A track drive is bolted to an upright motor plate, 15.88 mm thick, which meets a track frame's end plate at a right angle over a height of 130 mm; this piece braces that corner on the drive's side, one 26 mm below the drive's axis and one 56 mm above it. Measured from the corner, the sprocket's centre lies 192 mm along the motor plate and 62 mm out from its face, and the track pulls it toward the end plate with up to 17.5 kN when it catches a stone, rising and falling all day. A guard band of 4.76 mm plate is welded along the motor plate's upper and lower edges and to the end plate; 88 mm from the corner the motor plate is 159 mm high, and the band is 44 mm wide and stands out 36 mm behind it, away from the drive. Two bosses for the guard's cover, 15 mm long, are welded inside the band 45 mm from the corner, flush with its outer edge. The drive's flange leaves 100 mm free along the motor plate; mud collects here, and 1,200 pieces are needed a year.

The pull acts 70 mm from the motor plate's mid-plane. Alone, the plate would see 17,500 × 70 / (130 × 15.88² / 6) = 224 MPa at the weld, far too much for a load that keeps changing. A pair of gussets 62 mm deep turns the 16 mm section into one of 78 mm.

The pull runs parallel to the motor plate, so its moment is as large where the gussets end as at the corner. There the plate alone would still see 17,500 × 70 / (159 × 15.88² / 6) = 183 MPa. The guard band relieves it: plate and band form a channel with a second moment of area of 300,000 mm⁴, whose neutral axis lies 73 mm from the pull. With 6 MPa of direct pressure, the gussets' toes see 17,500 × 73 × 11 / 300,000 + 6 = 53 MPa. This holds only if the band's weld to the plate runs on past the gussets' ends. The band's outer edge sees the most, 17,500 × 73 × 41 / 300,000 − 6 = 169 MPa, but has no weld there.

The cover's two bosses are a weak spot. Where they are welded to the band, the gussets are only 17 mm deep; the whole section has 355,000 mm⁴ and its neutral axis lies 70 mm from the pull. The bosses' welds see up to 17,500 × 70 × 38 / 355,000 − 6 = 125 MPa, too much for a load that keeps changing. These bosses must become 30 mm long, stand on the motor plate and be welded to it alone, where the pull leaves 17,500 × 70 × 8 / 355,000 − 6 = 22 MPa.

Each gusset is a flat piece of 12.7 mm S355, cut by laser, so its outline can follow the stress at no extra cost. It runs 88 mm along the motor plate, inside the 100 mm available. The free edge is hollow, with a radius of 100 mm, and runs out to 4 mm at both ends. The stiffness then fades gradually and the weld's toes see no sharp step, where a crack would otherwise start. The inner corner is cut off by 8 mm, to pass over the seam between the two plates.

The part in OpenSCAD (millimetres):

```openscad
// Gusset. Its hollow edge runs out softly on both plates, so that the welds' toes see no peak

$fn = 360;

T13 = 12.7;
GUSSET_L = 88;
GUSSET_W = 62;
GUSSET_R = 100;
GUSSET_TOE = 4;

// Points between a and b on the short arc of radius r, its centre to the right of the way from a to b
function arc_between(a, b, r) =
    let (
        d = b - a,
        chord = norm(d),
        c = (a + b) / 2 + [d.y, -d.x] / chord * sqrt(r * r - chord * chord / 4),
        start = atan2(a.y - c.y, a.x - c.x),
        sweep = 2 * asin(chord / 2 / r),
        steps = ceil($fn * sweep / 360)
    )
    [for (i = [1 : steps - 1])
        let (t = start - sweep * i / steps)
        c + r * [cos(t), sin(t)]];

module gusset() {
    linear_extrude(height = T13)
        polygon(concat(
            [
                [GUSSET_TOE, GUSSET_W],
                [0, GUSSET_W],
                [0, 8],
                [8, 0],
                [GUSSET_L, 0],
                [GUSSET_L, GUSSET_TOE]
            ],
            arc_between([GUSSET_L, GUSSET_TOE], [GUSSET_TOE, GUSSET_W], GUSSET_R)
        ));
}

gusset();
```
